- Links the shoulder and elbow joints of a small robot arm, 230 mm apart and parallel.
- Datum: shoulder axis at mid width; z toward the elbow, y left.
- Shoulder reducer: output face at y = -25, 44 mm pilot, eight M5 on 32 mm. Its 93 mm flange stands still in the arm's right side, and reaches in to y = -53. Peak torque 92 N m.
- Second shoulder bearing: 52 mm outside, from y = 54 to 61.
- It swings between cheeks 128 mm apart, and its lower end must stay within 62 mm of the shoulder axis.
- Elbow joint: 56 mm seats opening at y = ±62. Right: reducer with a 79 mm flange, six M4 on 71 mm. Left: bearing carrier, four M4 on 66 mm. The elbow between them is 106 mm wide.
- It houses the elbow's motor, 40 mm square with 10 mm corners, but 5 mm ones on its first 8 mm, reaching 103 mm inwards from y = -62 at x = 1.5 (forward), z = 103. The motor slides 1.5 mm up and down from there to tension its belt.
- A fixed 10 mm pin, 47 mm from the shoulder axis and 65° above forward, reaches in to y = 58. It must stop the arm at both ends of 216°, 80.5° back and 135.5° forward of upright, with 2.7 kN.
- The left cheek holds the elbow's own 10 mm stop pin, 38 mm from the elbow axis and 65° above forward with the arm upright.
- Each side carries a cover on four M4 screws. The cables come in through the second shoulder bearing and leave through the left side.
- 1,200 a year.

The motor has to lie across the arm, so I close the lower half into a box round it and let two cheeks rise from that box to the elbow. The box ties the cheeks together and resists twist. It is one sand casting in A356, with walls of 4 mm and sides of 6.

At the motor's upper front corner the box bulges by 5 mm, inside and out. Without the bulge the motor would clear the cast wall by only 0.5 mm, and foul it by 0.8 when it is raised 1.5 mm to slacken the belt; the corner of its window would also leave just 0.5 mm of the wall, which can't be cast. With it the motor clears the wall by 3.7 mm, and by 2.2 when raised, and the wall stays 4 mm thick.

Both outer faces are milled at ±62, which leaves 2 mm to each of the shoulder's cheeks. The elbow's cheeks are 7 mm thick, with a 9 mm pad under the reducer, and both seats are bored in one set-up.

The shoulder reducer drives a 6 mm web inside the box. At 92 N m each of its eight screws must hold 92 / (0.016 × 8) = 720 N by friction, so the web is faced for washers.

The stop is a groove in the left face, 12 mm wide and 5.5 deep. The pin bears over 4 mm of it, at 67 MPa.

CAD program (FreeCAD, mm):

```python
"""Upper arm."""

import math
import FreeCAD as App
import Part
from FreeCAD import Vector

O, X, Y, Z = Vector(0, 0, 0), Vector(1, 0, 0), Vector(0, 1, 0), Vector(0, 0, 1)
UPPER_ARM = 230
LEAN = 30
J2_TRAVEL = (-80, 135)
OVERRUN = 0.5
J2_RANGE = [LEAN + J2_TRAVEL[0] - OVERRUN, LEAN + J2_TRAVEL[1] + OVERRUN]
DRAFT, STOCK, INNER_STOCK, WALL, LEAD_IN = 1.2, 2, 1.5, 4, 0.5
SEAT_PRESS = 0.02
PITCH = {3: 0.5, 4: 0.7, 5: 0.8}
PLUG_SEAT = (12, 1)


def ring(pcd, count, start=0):
    """Points evenly round a pitch circle."""
    turns = [math.radians(start + 360 * k / count) for k in range(count)]
    return [(pcd / 2 * math.cos(a), pcd / 2 * math.sin(a)) for a in turns]


def oblong(x0, x1, y0, y1, r):
    """The corner circles of a rounded rectangle."""
    return [(x1 - r, y0 + r, r), (x1 - r, y1 - r, r), (x0 + r, y1 - r, r), (x0 + r, y0 + r, r)]


def toward(centre, distance, angle):
    return centre[0] + distance * math.cos(math.radians(angle)), centre[1] + distance * math.sin(math.radians(angle))


def arc_angle(chord, r):
    return 2 * math.degrees(math.asin(chord / 2 / r))


def spots(place, points):
    return [place.multVec(Vector(x, y, 0)) for x, y in points]


REDUCERS = {
    2: {"length": 38, "flange": 93, "out": 44, "out_holes": ring(32, 8)},
    3: {"flange": 79, "holes": ring(71, 6, 30)},
}
FORK_BORE = 56
FORK_PAD = 9
SUPPORT_BEARING = (40, 52, 7)
TRUNNION_HOLES = ring(66, 4, 45)
STOP_PIN, STOP_GROOVE, STOP_DEPTH, STOP_AT = (10, 26), 12, 5.5, {2: (47, 65), 3: (38, 95)}
STOP_BOSS_D, STOP_BOSS_H = 17, 12  # a boss under the cover makes the pin's seat stronger than the groove's end


def stop_groove(n, limits, lean=0):
    """Radius and end angles of the groove's centre line, in the link's own frame, and its width."""
    r, angle = STOP_AT[n]
    play = arc_angle((STOP_GROOVE - STOP_PIN[0]) / 2, r)
    return r, angle - lean + limits[0] + play, angle - lean + limits[1] - play, STOP_GROOVE


J2_GROOVE = stop_groove(2, J2_RANGE, LEAN)
CHEEK_OUT = 72
DRUM_R = 59
ARM_SLOTS = [(0, 27), (0, -27), (36, 15), (36, -15)]
MOTOR_WINDOW = oblong(-22.5, 22.5, -21.3, 21.3, 6)
ARM_HALF, ARM_GAP, ARM_SIDE_T = 62, 55, 6
OVAL_R, OVAL_HIGH, OVAL_LOW, OVAL_LOW_R = 45, 264, (11, 117), 48
OVAL = [(*OVAL_LOW, OVAL_LOW_R), (OVAL_R + 300, 222, -300), (0, OVAL_HIGH, OVAL_R)]
OVAL_ROW, TIE_ROW, BOSS_D, BOSS_H = 140, 148, 8, 6  # bosses under the covers keep the cheeks' holes blind
OVAL_SCREWS = [(49, OVAL_ROW), (-31.8, OVAL_ROW), (OVAL_R - 6.5, OVAL_HIGH), (6.5 - OVAL_R, OVAL_HIGH)]
BRIDGE = [(0, 0, DRUM_R), (-6, 77, 54.5), (10, 113, 20), (-22, 117, 12), (-88, 68, -51)]  # the third makes room for the motor's upper front corner
PANEL, PANEL_HALF, PANEL_EDGE = [(39.5, 14, 20), (32, 72, 20)], 52, 16  # raised 2 mm on the bridge's front
RIGHT, LEFT = App.Rotation(X, 90), App.Rotation(X, -90)  # z out of the arm's right and left side
J3_MOTOR = App.Placement(Vector(1.5, -ARM_HALF, 103), RIGHT * App.Rotation(Z, 90))
J3_RIGHT = App.Placement(Vector(0, -ARM_HALF, UPPER_ARM), RIGHT)
J3_LEFT = App.Placement(Vector(0, ARM_HALF, UPPER_ARM), LEFT * App.Rotation(Z, LEAN - STOP_AT[3][1]))
J2_FACE = REDUCERS[2]["length"] + FORK_PAD - CHEEK_OUT
J2_OUTPUT = App.Placement(Vector(0, J2_FACE, 0), LEFT)
ARM_PLUG = Vector(39, -ARM_HALF, 66)
EDGE_PLUG = App.Placement(Vector(OVAL_LOW[0], (ARM_GAP + ARM_HALF) / 2, OVAL_LOW[1]), App.Rotation(Y, 15))
WEB_T = 6
WASHERS_D = 44
STOP_X, STOP_Z = toward((0, UPPER_ARM), STOP_AT[3][0], STOP_AT[3][1] - LEAN)
# kind, diameter, depth, direction, spots
ARM_HOLES = {
    "mouth": ("room", REDUCERS[2]["flange"] + 2, ARM_SIDE_T + 1, Y, [Vector(0, -ARM_HALF, 0)]),
    "pilot": ("seat", REDUCERS[2]["out"], 2, Y, [Vector(0, J2_FACE - 2, 0)]),
    "output": ("drill", 5.5, WEB_T + 1, Y, spots(J2_OUTPUT, REDUCERS[2]["out_holes"])),
    "bearing": ("seat", SUPPORT_BEARING[1] - SEAT_PRESS, 8, -Y, [Vector(0, ARM_HALF, 0)]),
    "right bore": ("seat", FORK_BORE, FORK_PAD + 3, Y, [J3_RIGHT.Base]),
    "left bore": ("seat", FORK_BORE, FORK_PAD, -Y, [J3_LEFT.Base]),
    "reducer": ("drill", 4.5, FORK_PAD + 3, Y, spots(J3_RIGHT, REDUCERS[3]["holes"])),
    "trunnion": ("tap", 4, 9, -Y, spots(J3_LEFT, TRUNNION_HOLES)),
    "motor": ("tap", 4, 9, Y, spots(J3_MOTOR, ARM_SLOTS)),
    "right cover": ("tap", 4, 9, Y, [Vector(x, -ARM_HALF - BOSS_H, z) for x, z in OVAL_SCREWS]),
    "left cover": ("tap", 4, 9, -Y, [Vector(x, ARM_HALF + BOSS_H, z) for x, z in OVAL_SCREWS]),
    "washers": ("room", WASHERS_D, 0, -Y, [Vector(0, J2_FACE + WEB_T, 0)]),
    "plug seat": ("room", *PLUG_SEAT, Y, [ARM_PLUG]),
    "plug": ("tap", 5, 8, Y, [ARM_PLUG + Y * PLUG_SEAT[1]]),
    "edge plug": ("tap", 3, 7, -EDGE_PLUG.Rotation.multVec(X), spots(EDGE_PLUG, [(OVAL_LOW_R + 0.2, 0)])),
    "stop": ("ream", STOP_PIN[0] - SEAT_PRESS, STOP_BOSS_H + 8, -Y, [Vector(STOP_X, ARM_HALF + STOP_BOSS_H, STOP_Z)]),
    "earth": ("tap", 4, 9, -Y, [Vector(-10, ARM_HALF + BOSS_H, TIE_ROW)]),
    "tie": ("tap", 4, 9, -Y, [Vector(14, ARM_HALF + BOSS_H, TIE_ROW)]),
}


def tangents(circles, grow=0, z=0):
    """A taut line, anticlockwise round circles (x, y, r); r < 0 is a hollow. Gives start, middle, end and sweep of each arc."""
    pairs = zip(circles, circles[1:] + circles[:1])
    normals = [math.atan2(b[1] - a[1], b[0] - a[0]) - math.acos((a[2] - b[2]) / math.dist(a[:2], b[:2])) for a, b in pairs]
    arcs = []
    for k, (x, y, r) in enumerate(circles):
        sweep = (normals[k] - normals[k - 1]) % math.tau - (math.tau if r < 0 else 0)
        turns = [normals[k - 1] + sweep * part for part in (0, 0.5, 1)]
        points = [Vector(x + (r + grow) * math.cos(a), y + (r + grow) * math.sin(a), z) for a in turns]
        arcs.append((*points, math.degrees(sweep)))
    return arcs


def outline(circles, grow=0, z=0):
    arcs = tangents(circles, grow, z)
    edges = []
    for k, (start, middle, end, _) in enumerate(arcs):
        edges.append(Part.makeLine(arcs[k - 1][2], start))
        edges.append(Part.Arc(start, middle, end).toShape())
    return Part.Face(Part.Wire(edges))


def slope(depth, angle=DRAFT):
    return depth * math.tan(math.radians(angle))


def drafted(circles, grow, depth):
    """An outline drawn up from z = 0, narrowing with the draft."""
    top_grow = grow - slope(depth)
    foot, top = tangents(circles, grow), tangents(circles, top_grow, depth)
    faces = [outline(circles, grow), outline(circles, top_grow, depth)]
    for k, (x, y, _) in enumerate(circles):
        a, b, c, d = foot[k - 1][2], foot[k][0], top[k][0], top[k - 1][2]
        faces.append(Part.Face(Part.makePolygon([a, b, c, d, a])))
        faces.append(Part.makeLine(b, c).revolve(Vector(x, y, 0), Z, foot[k][3]))
    return Part.Solid(Part.Shell(faces))


def slab(circles, half, grow=0, edge=0):
    """A side outline drawn out to y = +-half, with draft from the parting on y = 0."""
    side = drafted(circles, grow + slope(half), half)
    if edge:
        side = side.makeFillet(edge, [e for e in side.Edges if e.CenterOfMass.z > half - 0.01])
    return side.fuse(side.mirror(O, Z)).removeSplitter().rotated(O, X, 90)


def turned(profile):
    """A solid of revolution about z from its corners (diameter, z)."""
    points = [Vector(d / 2, 0, z) for d, z in profile]
    return Part.Face(Part.makePolygon(points + points[:1])).revolve(O, Z, 360)


def block(x0, x1, y0, y1, z0, z1):
    return Part.makeBox(x1 - x0, y1 - y0, z1 - z0, Vector(x0, y0, z0))


def rod(d, start, along, length):
    return Part.makeCylinder(d / 2, length, start, along)


def groove(r, start, end, width):
    """The outline of a stop's groove round the y axis."""
    def at(radius, angle):
        x, z = toward((0, 0), radius, angle)
        return Vector(x, 0, z)

    w, middle = width / 2, (start + end) / 2
    return Part.Face(Part.Wire([
        Part.Arc(at(r + w, start), at(r + w, middle), at(r + w, end)).toShape(),
        Part.Arc(at(r + w, end), at(r, end) + at(w, end + 90), at(r - w, end)).toShape(),
        Part.Arc(at(r - w, end), at(r - w, middle), at(r - w, start)).toShape(),
        Part.Arc(at(r - w, start), at(r, start) + at(w, start - 90), at(r + w, start)).toShape(),
    ]))


def drilled_depth(kind, d, depth):
    """How deep the drill's full diameter goes under a thread or a reamed hole."""
    return depth + {"tap": 2 * PITCH.get(d, 0), "ream": 1}.get(kind, 0)


def drill_size(kind, d):
    return {"tap": round(d - PITCH.get(d, 0) + 0.01, 1), "ream": round(d - 0.2, 1)}.get(kind, d)


def machine(part, rows):
    """Cuts rows of holes into the part."""
    for kind, d, depth, along, places in rows:
        core, deep = drill_size(kind, d), drilled_depth(kind, d, depth)
        if kind == "seat":
            profile = [(d + 2 * LEAD_IN + 1.2, 0.6), (d, -LEAD_IN), (d, -deep), (0, -deep)]
        elif kind == "room":
            profile = [(d, STOCK + 1), (d, -deep), (0, -deep)]
        else:
            step = [(d, -depth), (core, -depth)] if core < d else []
            profile = [(d, 1), *step, (core, -deep), (0, -deep - slope(core / 2, 31))]
        cutter = turned([(0, profile[0][1]), *profile])
        turn = App.Rotation(Z, -along)
        for at in places:
            part = part.cut(cutter.transformed(App.Placement(at, turn).toMatrix()))
    return part


def cheeks(circles, inner, outer):
    """The two sides of a fork."""
    side = drafted(circles, slope(outer - inner), outer + STOCK - inner)
    right = side.rotated(O, X, 90).translated(Y * -inner)
    left = side.mirror(O, Z).rotated(O, X, 90).translated(Y * inner)
    return [right, left]


def upper_arm_skin():
    part = slab(BRIDGE, ARM_HALF + STOCK, edge=8)
    part = part.fuse(slab(PANEL, PANEL_HALF, edge=PANEL_EDGE))
    for cheek in cheeks(OVAL, ARM_GAP, ARM_HALF):
        part = part.fuse(cheek)
    part = part.fuse(rod(REDUCERS[3]["flange"], J3_RIGHT.Base, Y, FORK_PAD))
    return part.removeSplitter()


def upper_arm_casting():
    # the room in the bridge, less the output web and the bosses of bearing and stop
    room = slab(BRIDGE, ARM_HALF - ARM_SIDE_T, -WALL, 3)
    room = room.cut(block(-70, 70, J2_FACE - 2, J2_FACE + WEB_T, -70, 62))
    room = room.cut(rod(SUPPORT_BEARING[1] + 10, Vector(0, ARM_HALF, 0), -Y, 11))
    room = room.cut(rod(114, Vector(0, ARM_HALF, 0), -Y, STOP_DEPTH + 4).common(block(-70, 70, 0, 70, -27, 70)))
    room = room.cut(rod(WASHERS_D + 6, Vector(0, J2_FACE + WEB_T, 0), Y, INNER_STOCK))

    part = upper_arm_skin().cut(room)
    part = part.cut(rod(REDUCERS[2]["flange"] - 2, Vector(0, -ARM_HALF - 5, 0), Y, 15))
    part = part.cut(rod(SUPPORT_BEARING[1] - 2 * STOCK, Vector(0, ARM_HALF + 5, 0), -Y, 20))
    part = part.cut(rod(FORK_BORE - 2 * STOCK, J3_RIGHT.Base - Y * 5, Y, 140))
    part = part.cut(outline(MOTOR_WINDOW, z=-9.5).extrude(Z * 20).transformed(J3_MOTOR.toMatrix()))
    harness_window = outline([(-2, 100, 21), (15, 97, 20)], z=-ARM_HALF - 5).extrude(Z * 16)
    return part.cut(harness_window.rotated(O, X, 90))


part = upper_arm_casting().common(block(-100, 100, -ARM_HALF, ARM_HALF, -100, 400))
for name in ("right cover", "left cover", "earth", "tie"):
    along, places = ARM_HOLES[name][3:]
    for at in places:
        part = part.fuse(rod(BOSS_D, at, along, BOSS_H))
part = part.fuse(rod(STOP_BOSS_D, ARM_HOLES["stop"][4][0], -Y, STOP_BOSS_H)).removeSplitter()
part = part.cut(groove(*J2_GROOVE).extrude(Y * -STOP_DEPTH).translated(Y * ARM_HALF))
part = machine(part, ARM_HOLES.values())

result = part.removeSplitter()
Part.show(result)
```
